A homogenizer's cup needs a lid that guides the cutter, lets the tablet in and keeps solvent in. For cleaning it is raised by hand along the cutter's sleeve, clear of the cup. Heights are from the mounting plate's upper face.

- Plate: 57 mm hole, with a 3.4 mm notch at the rear, out to 32.5 mm from the axis, for a 3 x 12 mm pin, which must turn the lid the right way round.
- Cup, on the same axis: bore 56 mm, rim at -138, floor at -178. The joint is sealed with an O-ring 52 x 2.
- Cutter on a 25 mm sleeve, coming down the axis. Raised, its lowest point is at -74; lowered, the sleeve's end is at -166.
- Tablet spout from the right, sloping down at 35°: bore 23 mm, ending 28.5 mm from the axis, its centre at -117.
- Two 6 mm hoses at +24: solvent from the front, vapour to the rear.
- Free space above: 100 mm high, 50 mm radius.
- 25 a year.

One body has to reach from above the plate down into the cup, so I turn it from acetal, which withstands common solvents and won't damage a sleeve that touches it.

The 64 mm head rests on the plate. The neck, 55.8 mm, runs down to -148, so 10 mm of it sit inside the cup. A groove of 52.8 mm diameter there leaves 1.6 mm for the 2 mm O-ring, a squeeze of 20 %. The throat is 28 mm and gives the sleeve 1.5 mm all round.

A 24 mm port at 35° carries on from the spout. It is 1 mm wider than the spout and lies 1 mm lower, so no edge catches a tablet. It enters the throat below the raised cutter, and the lowered sleeve then covers it while the cutter runs. At the neck's outside, its lower edge stays above the cup's rim and the O-ring.

One 6 mm hole straight across the head takes both hoses as a push fit. A pressed pin at the rear, just below the head, finds the notch.

The part in CadQuery (millimetres):

```python
"""Cup collar. Its neck reaches down into the cup. The sample slides in through the slanted port, under the raised cutter; the lowered sleeve covers that port.
Solvent enters at the front and washes down the throat, and vapour is drawn off at the back, by hoses that are a push fit."""

from math import cos, radians, sin, tan
import cadquery as cq

SKIN = 1.5  # thickness of the machine's deck, under which the tablet's chute starts
DOWEL_GRIP = 0.03
BENCH_Z = 640
DECK_Z = 885
PLINTH_H = 37
FLOOR_Z = BENCH_Z + PLINTH_H
POCKET_R = 370
DROP_ANGLE = -72  # where the tablet drops into the chute that leads to the spout; degrees from the machine's front
DROP_X = POCKET_R * cos(radians(DROP_ANGLE - 90))
CHUTE_D = 25
CHUTE_SLOPE = 35
CHUTE_STEP = 1
MIXER_DECK_Z = 920
SPINDLE_X = -490
BARB_Z = 58
CUP_PLATE_T = 3
CUP_COLLAR_D = 64
CUP_COLLAR_H = 43
INLET_Z = 24
CUP_BORE = 56
CUP_RIM = 50
THROAT = 28
CUP_Z, COLLAR_FOOT = FLOOR_Z + BARB_Z, MIXER_DECK_Z + CUP_PLATE_T
HOSE_D = 6


def chute_level(x, step=0):
    """The height above the room's floor of the axis of the tablet's chute, which runs down to the left; the spout is its second length, the port its third, each a step lower."""
    return DECK_Z - SKIN - (DROP_X - x) * tan(radians(CHUTE_SLOPE)) - step * CHUTE_STEP


CHUTE_RUN = cos(radians(CHUTE_SLOPE))
COLLAR_PIN_D = 3
COLLAR_PIN_L = 12
COLLAR_PIN_Z = -2
NECK_FOOT, RING_W = CUP_Z + CUP_RIM - 10 - COLLAR_FOOT, 2.65
CUP_SEAL_Z, CUP_GROOVE = NECK_FOOT + 5, 52.8  # O-ring 52 x 2, squeezed 20 %
PORT_D, PORT_MOUTH = CHUTE_D - 1, (CUP_BORE, 0, chute_level(SPINDLE_X + CUP_BORE, 2) - COLLAR_FOOT)
DOWNHILL = (-CHUTE_RUN, 0, -sin(radians(CHUTE_SLOPE)))
PORT_L = (CUP_BORE - 6) / CHUTE_RUN

neck = cq.Workplane("XY").circle((CUP_BORE - 0.2) / 2).extrude(NECK_FOOT)
throat = cq.Workplane("XY", origin=(0, 0, NECK_FOOT)).circle(THROAT / 2).extrude(CUP_COLLAR_H - NECK_FOOT)
groove = (
    cq.Workplane("XY", origin=(0, 0, CUP_SEAL_Z - RING_W / 2))
    .circle(CUP_BORE / 2)
    .circle(CUP_GROOVE / 2)
    .extrude(RING_W)
)
port = cq.Workplane(cq.Plane(PORT_MOUTH, (0, 1, 0), DOWNHILL)).circle(PORT_D / 2).extrude(PORT_L)
hoses = cq.Workplane("XZ", origin=(0, 0, INLET_Z)).circle(HOSE_D / 2).extrude(CUP_COLLAR_D / 2, both=True)
pin = (
    cq.Workplane("XZ", origin=(0, CUP_COLLAR_D / 2, COLLAR_PIN_Z))
    .circle((COLLAR_PIN_D - DOWEL_GRIP) / 2)
    .extrude(COLLAR_PIN_L + 1.5)
)

result = (
    cq.Workplane("XY")
    .circle(CUP_COLLAR_D / 2)
    .extrude(CUP_COLLAR_H)
    .faces("<Z")
    .edges()
    .chamfer(1)
    .union(neck)
    .cut(throat)
    .faces("<Z or >Z")
    .edges()
    .chamfer(1)
    .cut(groove)
    .cut(port)
    .cut(hoses)
    .cut(pin)
)
```
